A pod rack hangs from posts. This piece joins the feet of two posts, holds a shelf's end and carries a lower shelf through an upright. Datum: shelf middle (y, outward from the track), beams' underside (z), the piece's mid-plane (x, towards the rack's end).

- Beams end at x -20, with M6 ports at y ±65 and ±145.5, z 15.
- Floor strip beneath, y ±60 wide: M5 screws at x 0, y ±40.
- Posts, 40 mm square, stand at z 60, y ±135, with M6 ports at x ±9.5.
- The upright, of the same section, comes from below and ends in a corner with this piece; centreline at y -235.
- A 3 mm cap closes the outer end, its outer face at y 155.
- Push-in plastic covers for 11 mm holes close the holes through which screws go in.
- Each post pulls up to 400 N; an earthquake adds 191 N sideways, 1135 mm above its foot.
- Wiped with alcohol and water.
- Yearly need: 400.

Three sets of screws meet in this piece, and their heads must not stand out where it is wiped. It is 60 x 40 x 5 mm tube in 6063-T6, sawn, drilled in a jig, welded and powder coated with its frame.

The inner end is mitred at 45° to meet the upright, which makes the tube 417 mm long on top and 357 mm below. The outer end is square for the cap.

Beam and post screws go in through 11 mm holes in the near wall and clamp the far wall through 6.6 mm holes. The floor strip's screws have M5 threads in the bottom wall.

In an earthquake a post can put 191 N x 1135 mm = 217 N·m on its foot, about 6.5 kN on one screw. The heads sit 0.5 mm from the tube's side walls, so the pull runs into those walls and hardly bends the top.

The outermost 11 mm hole ends 1 mm from the sawn end. The wall that is clamped keeps 3.2 mm there.

So the cap is not welded on as the upright is: the arc would melt the 1 mm bridge. It would also soften the tube for some 30 mm, to a proof stress of about 65 MPa. The outer post's screws are 17 mm away, and 6.5 kN puts 147 MPa under a 10 mm head. The cap is glued on with epoxy instead, and the tube under the heads keeps its T6 proof stress of some 160 MPa. The glue would not stand the coating oven, so it comes after coating, on faces roughened for it, and the cap's designer is asked to have the cap coated on its own. It carries no load.

The part in FreeCAD (millimetres):

```python
"""Right cross member. Its origin is at half the tube's height, 30 mm above the beams' underside."""

import math

import FreeCAD as App
import Part
from FreeCAD import Vector

FRAME_T, EDGE_R = 40, 1           # thickness of an end frame, and the corners of its sections
ROW_Y = 510
CLEAR = {4: 4.5, 5: 5.5, 6: 6.6}
CBORE_D = 11
TUBE_H, TUBE_WALL, CAP_T, DROP_Y = 60, 5, 3, 275
SHELF_W = 310
POST_Y, POST_PORT = (SHELF_W - FRAME_T) / 2, 9.5
CROSS_OUT, CROSS_IN = SHELF_W / 2 - CAP_T, DROP_Y - ROW_Y   # ends of a cross member, from the middle of its row
POST_SCREWS = [(x, y) for y in (-POST_Y, POST_Y) for x in (-POST_PORT, POST_PORT)]
BEAM_H = 30
BEAM_PORTS = (65, 145.5)
STRIP_SCREW_Y = 40


def slope(height, angle):
    return height * math.tan(math.radians(angle))


def screw_hole(origin, way):
    """A counterbored hole from a place on a face, with way along its outward normal."""
    inward = way * -1
    hole = Part.makeCylinder(CLEAR[6] / 2, 2 * TUBE_H, origin, inward)
    return hole.fuse(Part.makeCylinder(CBORE_D / 2, TUBE_WALL, origin, inward))


def mitred_tube(start, end, start_mitre, end_mitre, height=TUBE_H, wall=TUBE_WALL):
    """A tube along y; a positive mitre leans the top of its cut toward +y."""
    a, b = slope(height / 2, start_mitre), slope(height / 2, end_mitre)
    length = end - start + 2 * height
    outer = Part.makeBox(FRAME_T, length, height, Vector(-FRAME_T / 2, start - height, -height / 2))
    outer = outer.makeFillet(EDGE_R, [e for e in outer.Edges if e.BoundBox.YLength > length / 2])
    inner = Part.makeBox(FRAME_T - 2 * wall, length, height - 2 * wall,
                         Vector(-FRAME_T / 2 + wall, start - height, -height / 2 + wall))
    points = [(start - a, -height / 2), (end - b, -height / 2), (end + b, height / 2), (start + a, height / 2)]
    side = Part.makePolygon([Vector(-FRAME_T, y, z) for y, z in points + points[:1]])
    return outer.cut(inner).common(Part.Face(side).extrude(Vector(2 * FRAME_T, 0, 0)))


def shelf_bearer(start, end, start_mitre, end_mitre, hand=1):
    """A tube that takes the beams and floor strip of a row. Screw heads pass its outer wall and clamp the inner one."""
    tube = mitred_tube(start, end, start_mitre, end_mitre)
    for side in (-1, 1):
        for y in BEAM_PORTS:
            tube = tube.cut(screw_hole(Vector(hand * FRAME_T / 2, side * y, (BEAM_H - TUBE_H) / 2), Vector(hand, 0, 0)))
        tube = tube.cut(Part.makeCylinder(2.5, TUBE_WALL, Vector(0, side * STRIP_SCREW_Y, -TUBE_H / 2)))
    return tube


hand = 1

# The cap is glued to the outer end after coating: a weld would melt the 1 mm beside the last hole
tube = shelf_bearer(CROSS_IN, CROSS_OUT, -45, 0, hand)
for x, y in POST_SCREWS:
    tube = tube.cut(screw_hole(Vector(x, y, -TUBE_H / 2), Vector(0, 0, -1)))

result = tube.removeSplitter()
Part.show(result)
```
